- This is the lower half of the hub that swings a manipulator's first arm round its pillar. It joins two bearing rings to the arm above.
- Heights are from the top face of the fixed shaft's foot, which the hub must clear.
- Lower bearing ring: 152.35 mm outside, from +9 to +46. Upper ring: the same outside, from +219 to +252. Each goes in from its own end and needs a definite seat.
- The arm's tube, 165.1 mm across with a 6.35 mm wall, begins at +344. A backing ring of 152.0 mm lies inside the joint from +336.
- A brake boss, 44.45 mm across, enters radially at +142.
- A hose clip's screw sits at +227, 88° clockwise from the brake, seen from above.
- The joint to the arm carries 3.6 kNm, in cycles, for ten years.
- Make six a year.

Both rings need a stop, so I start from S355 tube of 165.1 mm with a 7.94 mm wall and counterbore each end to 152.4 mm. The thicker middle leaves steps at +46 and +219, and the rings go home against them.

The counterbore also brings the upper wall to 6.35 mm, the same as the arm's tube. The butt weld then joins equal walls and carries 3.6 kNm at 30 MPa. The upper rim is bevelled at 45° almost through the wall, and a 4 mm gap lets the weld reach the backing ring.

The tube is only 337 mm long. Kept separate from the arm until its rings are finished, it lets a grinding spindle reach both seats from one end in one holding.

The boss opening is 44.85 mm, which leaves 0.4 mm to slide the boss in before welding. A small thread takes the clip's screw.

The model, in CadQuery:

```python
"""Hub tube. Here z = 0 is its lower end, 3 mm above the top face of the shaft's foot; the heights from 1538 to 1878 below are from the floor."""

import cadquery as cq

SLIP = 0.4  # play of a welded spigot in a cut hole
TUBE, WALL = 165.1, 6.35  # the arm's tube; the hub has the same outside, and this wall where it is counterbored
TUBE_IN = TUBE - 2 * WALL
PILLAR_TOP = 1538
SEAM = 3
BEVEL = WALL - 1
B6018 = (90, 140, 24)
HUB_Z = PILLAR_TOP + SEAM
JOINT_Z = 1878
SHOULDER_LOW, SHOULDER_HIGH = 1552, 1762  # undersides of the bearings
HUB_WALL = 7.94
LEDGE = 8
SEAT_LEAD = 5
SHOULDER_BRAKE = (150, 1680)
BOSS = 44.45
CLIP_HX = 13
HUB_CLIP = (62, 1778)
END, EDGE = 0.5, 0.3  # chamfers at the tube's ends and on the bore's ledges

HUB_L = JOINT_Z - HUB_Z
# The tube is counterbored from both ends, up to low and down to high, where its rings stop.
low = SHOULDER_LOW + B6018[2] + LEDGE - HUB_Z
high = SHOULDER_HIGH - SEAT_LEAD - HUB_Z
HUB_HOLES = [(HUB_CLIP[0], HUB_CLIP[1] - CLIP_HX - HUB_Z, 3)]
HUB_BOSSES = [(SHOULDER_BRAKE[0], SHOULDER_BRAKE[1] - HUB_Z, BOSS + SLIP)]

r_out = TUBE / 2
r_counterbore = TUBE_IN / 2
r_bore = TUBE / 2 - HUB_WALL

hub = (
    cq.Workplane("XZ")
    .polyline(
        [
            # outside
            (r_out - END, 0),
            (r_out, END),
            (r_out, HUB_L - BEVEL),
            (r_out - BEVEL, HUB_L),
            # bore, from the top down
            (r_counterbore + END, HUB_L),
            (r_counterbore, HUB_L - END),
            (r_counterbore, high),
            (r_bore + EDGE, high),
            (r_bore, high - EDGE),
            (r_bore, low + EDGE),
            (r_bore + EDGE, low),
            (r_counterbore, low),
            (r_counterbore, END),
            (r_counterbore + END, 0),
        ]
    )
    .close()
    .revolve(360, (0, 0), (0, 1))
)

# holes through one side of the tube (angle, height, diameter)
for angle, z, d in HUB_HOLES + HUB_BOSSES:
    drill = (
        cq.Workplane("YZ", origin=(r_out, 0, z))
        .circle(d / 2)
        .extrude(2 * WALL, both=True)
        .rotate((0, 0, 0), (0, 0, 1), angle)
    )
    hub = hub.cut(drill)

result = hub
```
